The housing of a six-legged desktop robot holds six servos and a circuit board. Heights are from the base's underside; −y is the front.
- Servos: pairs at azimuths −30, 90 and 210°, shafts 15 mm apart, leaving the wall 35.3 mm out and 14.5 mm up, tilted 15° upward. Cases 12.2 × 22.8 mm, centred 5.5 mm above the shaft; M2.5 tab holes 28 mm apart, tabs inside. Stall 0.18 N m.
- Floor joint at 3.5 mm; M3 screws at radius 29 mm, azimuths −90, 30 and 150°.
- Board: 36.1 to 37.7 mm high, M3 at (±15, −8.3); a 13 mm tongue with the USB inlet ends at y = 29.1. Plugs push and pull on it.
- Two controller sockets, 2.54 × 38.5 mm, centred at (±7.62, 1.6), rise to 43.4 mm.
- A two-wire lead, 3.2 mm wide, leaves forward through the top and needs an anchor.
- Warm air must escape. 100 a year.

At 100 a year this is a PLA print, with its top on the bed and a 2 mm wall. The short faces lean 15 degrees, so each servo sits square to its wall. The windows leave 0.2 mm round the case, and 2.8 mm holes let the screws go in from outside through wall and tab.

The top lies at 41.5 mm, which leaves 1.8 mm spacers between its 2 mm wall and the board. At the rear, a notch 13.6 mm wide ends in a sill at 36.1 mm. The tongue lies on it, so a plug pushed down loads the wall. Two rests stop 0.2 mm above the board and catch it when a plug is pulled up.

The socket slots join into one opening, which also lets out the lead and warm air. In front of it, two small slots leave a 3.2 mm bar for a cable tie. The floor's screw bosses take heat-set inserts, and slope out of the wall so that they print without support.

The model, in FreeCAD:

```python
"""Base shell."""

import math
import FreeCAD as App
import Part
from FreeCAD import Vector

PAIRS = (-30, 90, 210)  # azimuths of the short faces, each with two servos
SIDES = (-90, 30, 150)  # azimuths of the long faces
SERVO_TILT = 15
SERVO_PITCH = 15
SHAFT_R, SHAFT_Z = 35.3, 14.5  # where a shaft leaves the wall
BASE_SEAM, BASE_TOP = 3.5, 41.5
BASE_SIDE, BASE_SIDE_SLOPE = 28, 8  # apothem of the long faces at the top
BASE_ROUND, BASE_WALL = 4.5, 2
SEAM_BREAK = 0.3
FLOOR_SCREW_R, FLOOR_BOSS_D, FLOOR_BOSS_H = 29, 8, 7
INSERT_D, INSERT_L = 4, 4  # M3 heat-set insert
M3_CLEAR = 3.4
M25_CLEAR = 2.8
BOARD_SCREWS = [(-15, -8.3), (15, -8.3)]
BOARD_BOSS_D = 6.4
BOARD_RESTS, BOARD_REST_D, BOARD_REST_GAP = [(-12.5, 20), (12.5, 20)], 4, 0.2  # they stop the board from lifting off its sill
SILL_PLAY = 0.3
SLOT_L, SLOT_W, SLOT_SWING = 39.1, 3.1, 0.4  # slots for the controller's sockets, longer at the front for the board to swing up
SERVO_W, SERVO_L, SERVO_MID = 12.2, 22.8, 5.5
TAB_HOLES = 28
WINDOW_PLAY, WINDOW_LEAD_IN = 0.2, 0.6
PLATFORM_FROM = 5.5
PLATFORM_TO = 10.5
PCB_T = 1.6
NANO_Y = 1.6
NANO_ROWS = 15.24
SOCKET_H = 5.7
SOCKET_PROUD = 1.9
BASE_BOARD_TOP = BASE_TOP + SOCKET_PROUD - SOCKET_H
BASE_BOARD_Z = BASE_BOARD_TOP - PCB_T
USB_TAB_W = 13
LEAD_OPENING_Y = -11
WIRE_D = 1.6
TIE_W = 1.8
TIE_T = 0.8
TIE_PLAY = 0.6
TIE_BAR_W, TIE_BAR_T = 2 * WIRE_D, BASE_WALL
X, Y, Z = Vector(1, 0, 0), Vector(0, 1, 0), Vector(0, 0, 1)


def polar(radius, azimuth):
    return radius * math.cos(math.radians(azimuth)), radius * math.sin(math.radians(azimuth))


def place(position, axis=Z, angle=0):
    return App.Placement(position, App.Rotation(axis, angle))


def placed(shape, placement):
    return shape.transformed(placement.toMatrix())


def block(length, width, height, x=0, y=0, z=0):
    """A box that stands on z, centred on x and y."""
    return Part.makeBox(length, width, height, Vector(x - length / 2, y - width / 2, z))


def base_skin(inset=0):
    """A tapered hexagonal body with every edge above its foot rounded."""
    body = block(100, 100, BASE_TOP - inset)
    outside = Part.makeBox(100, 200, 200, Vector(-inset, -100, -100))
    faces = [(a, BASE_SIDE, BASE_TOP, BASE_SIDE_SLOPE) for a in SIDES]
    faces += [(a, SHAFT_R, SHAFT_Z, SERVO_TILT) for a in PAIRS]
    for azimuth, radius, z, slope in faces:
        body = body.cut(placed(outside, place(Vector(), Z, azimuth) * place(Vector(radius, 0, z), Y, -slope)))
    body = body.Solids[0]
    return body.makeFillet(BASE_ROUND - inset, [e for e in body.Edges if e.CenterOfMass.z > 1])


LEGS = [(azimuth, hand) for azimuth in PAIRS for hand in (-1, 1)]
SERVOS = [place(Vector(), Z, a + 90) * place(Vector(hand * SERVO_PITCH / 2, -SHAFT_R, SHAFT_Z), X, 90 - SERVO_TILT) for a, hand in LEGS]
TABS = [SERVO_MID + s * TAB_HOLES / 2 for s in (1, -1)]
FLOOR_SCREWS = [polar(FLOOR_SCREW_R, a) for a in SIDES]
BASE_TIE = Vector(-1.5, LEAD_OPENING_Y - 2.5, BASE_TOP)


def tie_way():
    """The room for a cable tie's strap: down both sides of its bar, and across behind it."""
    depth = PLATFORM_TO - PLATFORM_FROM
    way = block(TIE_BAR_W + 2 * (TIE_T + TIE_PLAY), TIE_W + TIE_PLAY, depth, z=-depth)
    return way.cut(block(TIE_BAR_W, TIE_W + TIE_PLAY, TIE_BAR_T, z=-TIE_BAR_T))


def make_base_shell():
    strap = tie_way().translated(BASE_TIE)
    bosses = []
    # bosses for the floor screws run out into the wall
    height = FLOOR_BOSS_H + 2 * FLOOR_BOSS_D
    boss = Part.makeCylinder(FLOOR_BOSS_D / 2, height, Vector(FLOOR_SCREW_R, 0, BASE_SEAM))
    boss = boss.fuse(Part.makeBox(FLOOR_BOSS_D, FLOOR_BOSS_D, height, Vector(FLOOR_SCREW_R, -FLOOR_BOSS_D / 2, BASE_SEAM)))
    boss = boss.removeSplitter()
    slope = place(Vector(FLOOR_SCREW_R - FLOOR_BOSS_D / 2, 0, BASE_SEAM + FLOOR_BOSS_H), Y, -55)
    boss = boss.cut(placed(block(50, FLOOR_BOSS_D + 1, 12), slope))
    for azimuth in SIDES:
        bosses.append(placed(boss, place(Vector(), Z, azimuth)))
    # spacers of the base board
    for x, y in BOARD_SCREWS:
        bosses.append(Part.makeCylinder(BOARD_BOSS_D / 2, BASE_TOP - BASE_BOARD_TOP, Vector(x, y, BASE_BOARD_TOP)))
    for x, y in BOARD_RESTS:
        bosses.append(Part.makeCylinder(BOARD_REST_D / 2, BASE_TOP - BASE_BOARD_TOP, Vector(x, y, BASE_BOARD_TOP + BOARD_REST_GAP)))
    middle = base_skin(BASE_WALL / 2)
    bosses = [b.common(middle) for b in bosses]

    shell = base_skin().cut(block(120, 120, BASE_SEAM + 10, z=-10)).Solids[0]
    shell = shell.makeChamfer(SEAM_BREAK, [e for e in shell.Edges if e.CenterOfMass.z < BASE_SEAM + 0.01])
    shell = shell.cut(base_skin(BASE_WALL))
    shell = shell.fuse(bosses).removeSplitter()

    # windows and tab holes to the MG90S case
    window_l = SERVO_L + 2 * WINDOW_PLAY
    window = block(SERVO_W + 2 * WINDOW_PLAY, window_l, BASE_WALL + 2, y=SERVO_MID, z=-BASE_WALL - 1)
    shell = shell.cut([placed(window, servo) for servo in SERVOS])
    inner = SERVO_W / 2 + WINDOW_PLAY
    outer = inner + WINDOW_LEAD_IN
    y = SERVO_MID - window_l / 2
    profile = Part.makePolygon([
        Vector(-outer, y, -BASE_WALL),
        Vector(outer, y, -BASE_WALL),
        Vector(inner, y, -BASE_WALL + WINDOW_LEAD_IN),
        Vector(-inner, y, -BASE_WALL + WINDOW_LEAD_IN),
        Vector(-outer, y, -BASE_WALL),
    ])
    lead_in = Part.Face(profile).extrude(Vector(0, window_l, 0))
    shell = shell.cut([placed(lead_in, servo) for servo in SERVOS])
    hole_l = 2 * BASE_WALL + 1
    holes = [Part.makeCylinder(M25_CLEAR / 2, hole_l, Vector(0, tab, -hole_l / 2)) for tab in TABS]
    shell = shell.cut([placed(hole, servo) for servo in SERVOS for hole in holes])

    # slots for the controller's sockets, and the way out for the head lead and for warm air
    depth = BASE_WALL + 0.5
    for s in (-1, 1):
        shell = shell.cut(block(SLOT_W, SLOT_L + SLOT_SWING, depth, s * NANO_ROWS / 2, NANO_Y - SLOT_SWING / 2, BASE_TOP - depth))
    shell = shell.cut(Part.makeBox(NANO_ROWS, NANO_Y + SLOT_L / 2 - LEAD_OPENING_Y, depth, Vector(-NANO_ROWS / 2, LEAD_OPENING_Y, BASE_TOP - depth)))

    # tie bar of the head lead, under the controller
    shell = shell.cut(strap)
    for x, y in BOARD_SCREWS:
        shell = shell.cut(Part.makeCylinder(M3_CLEAR / 2, BASE_TOP - BASE_BOARD_TOP, Vector(x, y, BASE_BOARD_TOP)))
    for x, y in FLOOR_SCREWS:
        shell = shell.cut(Part.makeCylinder(INSERT_D / 2, INSERT_L + 1.5, Vector(x, y, BASE_SEAM)))

    # notch for the inlet; its sill carries the board's tongue, against the push of the controller and of a USB lead
    notch_w = USB_TAB_W + 2 * SILL_PLAY
    shell = shell.cut(Part.makeBox(notch_w, 15, BASE_TOP - BASE_BOARD_Z, Vector(-notch_w / 2, NANO_Y + SLOT_L / 2 - 1, BASE_BOARD_Z)))
    return shell.removeSplitter()


result = make_base_shell()
Part.show(result)
```
